Design the front end of a servo motor's housing, 30,000 a year. Datum: mounting face z = 0, z rearward.

- Machine side: 80 mm square flange, pilot 70 h7 × 3 mm, four 6 mm holes on a 90 mm circle. Nothing else may stand before the face.
- Frame: seam at z = 10, bore 74 mm, sealed by an O-ring of 1 mm cord. Outline 80 mm across flats, with corner recesses 25.5 mm from the axis.
- Four M4 socket screws enter from the front, on an 84 mm circle, first at 31.5° from a flat's middle.
- Bearing: 42 mm outside, z = 5 to 17, free to slide. A wave washer 2 mm high pushes it rearward with 75 N. Radial load 550 N.
- Shaft through the bracket: 20 mm.
- Optional shaft seal: 30 mm outside, 4 mm deep, from the front.
- Stator resin starts at z = 14.5 outside a 51 mm circle, and at z = 17 inside a 49 mm circle.

Ribs, pockets and a bearing boss in one piece suit die-cast A380, turned from both sides so that pilot, bearing seat and spigot are true.

The bearing seat is 42 mm across and starts at z = 3, which leaves the washer its 2 mm. Its boss has a 2.8 mm wall and ends at z = 16, inside the resin's 49 mm circle. Eight ribs, 3.2 mm thick, carry the 550 N from boss to rim, so the space between can be cored down to z = 1.5. The 23 mm shaft hole clears the shaft by 1.5 mm, and a 30 mm recess in the pilot takes the seal.

The 73.97 mm spigot is 3.5 mm long. Its groove leaves 0.8 mm for the 1 mm cord, a squeeze of 20%.

The M4 heads are 4 mm high and sit in pockets 5 mm deep, so they stay 1 mm below the mounting face. The pockets open to the flange's edges. Lobes without a screw are cored from behind.

The part in build123d (millimetres):

```python
"""Front bracket."""

import math
from build123d import *

FLANGE = 80  # the usual 80 mm servo flange: pilot 70 h7, four holes of 6 on PCD 90
FLANGE_T = 8
FLANGE_R = 3
PILOT_D = 70
PILOT_H = 3
MOUNT_PCD = 90
MOUNT_HOLE = 6
FRAME_Z = 10  # seam between front bracket and frame
LENGTH = 112
FLAT = 32  # width of the four flats
LOBE_FALL = 0.8  # each side falls by this from its flat to its lobes
LOBE_R = 4
RECESS = 25.5  # from the axis to the walls of the corner recesses
RECESS_R = 8
TIE_PCD = 84  # M4 screws of both brackets
TIE_ANGLE = 31.5
TIE_POCKET_D = 8.2
TIE_POCKET_DEEP = 5
LEAD_IN = 0.5
DRAFT = 1
CORE_DRAFT = 3
STOCK = 0.5  # on the machined faces of the castings
CAST_R, RIB_R = 1.5, 0.8
CLEARANCE = {3: 3.4, 4: 4.5}
FRONT_BORE = 74
SPIGOT_LONG = 3.5
SPIGOT_PLAY = 0.03
SPIGOT_INSIDE = 68.4
GROOVE_DEEP = 0.8
GROOVE_W = 1.3
GROOVE_FROM = 0.9  # from the bracket's face
SEAL_SEAT_D = 30  # stays empty: this version has no oil seal
SEAL_SEAT_Z = 1
SHAFT_HOLE = 23
FRONT_BEARING = (20, 42, 12)  # 6004: bore, outside, width
FRONT_BEARING_Z = 5
FRONT_BOSS_Z = 16
FRONT_FLOOR_Z = 1.5
BOSS_WALL = 2.8
RIB_T = 3.2
FRONT_RIBS = 8
FRONT_RIB_H = 8
LOBE_CORE, LOBE_CORE_D, LOBE_CORE_Z = (21.5, 35.3), 4.4, 3  # the lobes without a screw are cored from behind
WAVE_HIGH = 2
STACK_Z = 23
ON_Z = (Align.CENTER, Align.CENTER, Align.MIN)


def slope(angle):
    return math.tan(math.radians(angle))


def polar(radius, angle):
    return radius * math.cos(math.radians(angle)), radius * math.sin(math.radians(angle))


def circle_of(pcd, count, first):
    return [polar(pcd / 2, first + 360 / count * k) for k in range(count)]


def four_times(*corners):
    """The corners of one quarter, repeated round the axis."""
    out = []
    for _ in range(4):
        out += corners
        corners = [(-c[1], c[0], *c[2:]) for c in corners]
    return out


TIES = circle_of(TIE_PCD, 4, TIE_ANGLE)
MOUNT_HOLES = circle_of(MOUNT_PCD, 4, 45)
LOBE_CORES = four_times(LOBE_CORE)


def figure(corners, plane=Plane.XY):
    """A closed outline through corners (u, v), or (u, v, radius) where they are rounded."""
    with BuildSketch(plane) as sketch:
        Polygon(*[c[:2] for c in corners], align=None)
        for u, v, radius in (c for c in corners if len(c) == 3):
            fillet(sketch.vertices().sort_by_distance((u, v, 0))[0], radius)
    return sketch.sketch


def half_section(*corners):
    """The section (r, z) of a round piece."""
    return figure(corners, Plane.XZ)


def body_corners(inset=0):
    """The outline that frame, brackets and cover share: four flats, eight lobes and four recesses for the mounting bolts."""
    fall = LOBE_FALL / (RECESS - FLAT / 2)
    flat, crease, recess = FLANGE / 2 - inset, FLAT / 2 - inset * math.tan(math.atan(fall) / 2), RECESS - inset
    lobe = flat - fall * (recess - crease)
    return four_times((flat, crease), (lobe, recess, LOBE_R - inset), (recess, recess, RECESS_R + inset), (recess, lobe, LOBE_R - inset), (crease, flat))


def body_outline(z, inset=0):
    return figure(body_corners(inset), Plane.XY.offset(z))


def pin(d, height, draft=DRAFT):
    """A drafted round boss or core pin that is d across at z = 0 and narrows upward."""
    with BuildPart() as cone:
        Cone(d / 2, d / 2 - height * slope(draft), height, align=ON_Z)
    return cone.part


def ribs(count, inner, outer, floor, high):
    """Radial ribs with rounded crests, from a boss to the wall round it; high is negative if they point forward."""
    with BuildPart() as star:
        with BuildSketch(Plane.XY.offset(floor - math.copysign(1, high))):
            with PolarLocations((inner + outer) / 2, count):
                Rectangle(outer - inner + 3, RIB_T)
        extrude(amount=high + math.copysign(1, high), taper=CORE_DRAFT)
        fillet([e for e in star.edges().group_by(Axis.Z)[-(high > 0)] if e.length > RIB_T], RIB_R)
    return star.part


def spigot_contour(bore, face, way):
    """A bracket's spigot (r, z) from its face to its end, with the O-ring's groove; way is +1 if it points rearward."""
    r, root = (bore - SPIGOT_PLAY) / 2, bore / 2 - GROOVE_DEEP
    steps = [(r, 0), (r, GROOVE_FROM), (root, GROOVE_FROM), (root, GROOVE_FROM + GROOVE_W), (r, GROOVE_FROM + GROOVE_W), (r, SPIGOT_LONG - LEAD_IN), (r - LEAD_IN, SPIGOT_LONG)]
    return [(radius, face + way * z) for radius, z in steps]


def front_casting():
    """The front bracket as it leaves the die, which parts at the flange's rear edge."""
    seat, top, spigot_end = FRONT_BEARING[1] / 2, FRONT_BOSS_Z + STOCK, FRAME_Z + SPIGOT_LONG + STOCK
    rim, boss, inside, lean = FRONT_BORE / 2 + STOCK, seat + BOSS_WALL, SPIGOT_INSIDE / 2, slope(CORE_DRAFT)
    with BuildPart() as casting:
        with BuildSketch(Plane.XY.offset(FLANGE_T)):
            RectangleRounded(FLANGE, FLANGE, FLANGE_R)
        extrude(amount=-FLANGE_T - STOCK, taper=DRAFT)
        extrude(body_outline(FLANGE_T), FRAME_Z + STOCK - FLANGE_T)
        Cylinder(PILOT_D / 2, 2 * LENGTH, mode=Mode.SUBTRACT)
        revolve(half_section(
            (SEAL_SEAT_D / 2 - STOCK, -PILOT_H - STOCK), (PILOT_D / 2 + STOCK - 0.1, -PILOT_H - STOCK), (PILOT_D / 2 + STOCK, -STOCK, RIB_R),
            (rim + 1.2, -STOCK), (rim + 1.2, FRAME_Z + STOCK), (rim + 0.1, FRAME_Z + STOCK, RIB_R), (rim, spigot_end), (inside, spigot_end),
            (inside - (spigot_end - FRONT_FLOOR_Z) * lean, FRONT_FLOOR_Z, CAST_R), (boss + (top - FRONT_FLOOR_Z) * lean, FRONT_FLOOR_Z, CAST_R),
            (boss, top), (seat - 0.3, top), (seat - 0.8, FRONT_BEARING_Z - WAVE_HIGH + STOCK, RIB_R),
            (SHAFT_HOLE / 2 - 0.3, FRONT_BEARING_Z - WAVE_HIGH + STOCK), (SHAFT_HOLE / 2 - STOCK, SEAL_SEAT_Z - STOCK), (SEAL_SEAT_D / 2 - 0.8, SEAL_SEAT_Z - STOCK, RIB_R)), Axis.Z)
        add(ribs(FRONT_RIBS, boss, inside, FRONT_FLOOR_Z, FRONT_RIB_H))
        fillet(casting.edges(Select.NEW), RIB_R)
        mouth = TIE_POCKET_D + 2 * (TIE_POCKET_DEEP + STOCK) * lean
        with BuildSketch(Plane.XY.offset(-STOCK)):  # pockets for the screw heads, open to the flange's edges
            with PolarLocations(0, 4):
                with Locations((TIES[0][0] + mouth / 2, TIES[0][1])):
                    SlotCenterToCenter(mouth, mouth)
        extrude(amount=TIE_POCKET_DEEP + STOCK, taper=CORE_DRAFT, mode=Mode.SUBTRACT)
        lobe_core, bolt_core = pin(LOBE_CORE_D, FRAME_Z + STOCK - LOBE_CORE_Z, CORE_DRAFT), pin(MOUNT_HOLE - STOCK, FLANGE_T + STOCK, CORE_DRAFT)
        with Locations(*[Location((x, y, FRAME_Z + STOCK), (180, 0, 0)) for x, y in LOBE_CORES]):
            add(lobe_core, mode=Mode.SUBTRACT)
        with Locations(*[(x, y, -STOCK) for x, y in MOUNT_HOLES]):
            add(bolt_core, mode=Mode.SUBTRACT)
    return casting.part


seat, floor, edge = FRONT_BEARING[1] / 2, FRONT_BEARING_Z - WAVE_HIGH, LEAD_IN
with BuildPart() as bracket:
    add(front_casting())
    revolve(half_section(  # mounting face, pilot, seal seat, shaft hole and bearing seat
        (0, -2 * PILOT_H), (FLANGE, -2 * PILOT_H), (FLANGE, 0), (PILOT_D / 2, 0), (PILOT_D / 2, edge - PILOT_H), (PILOT_D / 2 - edge, -PILOT_H),
        (SEAL_SEAT_D / 2 + edge, -PILOT_H), (SEAL_SEAT_D / 2, edge - PILOT_H), (SEAL_SEAT_D / 2, SEAL_SEAT_Z), (SHAFT_HOLE / 2, SEAL_SEAT_Z),
        (SHAFT_HOLE / 2, floor), (seat, floor), (seat, FRONT_BOSS_Z - edge), (seat + edge, FRONT_BOSS_Z), (seat + 2 * BOSS_WALL, FRONT_BOSS_Z),
        (seat + 2 * BOSS_WALL, STACK_Z), (0, STACK_Z)), Axis.Z, mode=Mode.SUBTRACT)
    revolve(half_section(  # rear face and spigot
        (FLANGE, FRAME_Z), *spigot_contour(FRONT_BORE, FRAME_Z, 1), (SPIGOT_INSIDE / 2 - 2, FRAME_Z + SPIGOT_LONG),
        (SPIGOT_INSIDE / 2 - 2, STACK_Z), (FLANGE, STACK_Z)), Axis.Z, mode=Mode.SUBTRACT)
    with Locations(*MOUNT_HOLES):
        Hole(MOUNT_HOLE / 2)
    with Locations(*TIES):
        Hole(CLEARANCE[4] / 2)

result = bracket.part
```
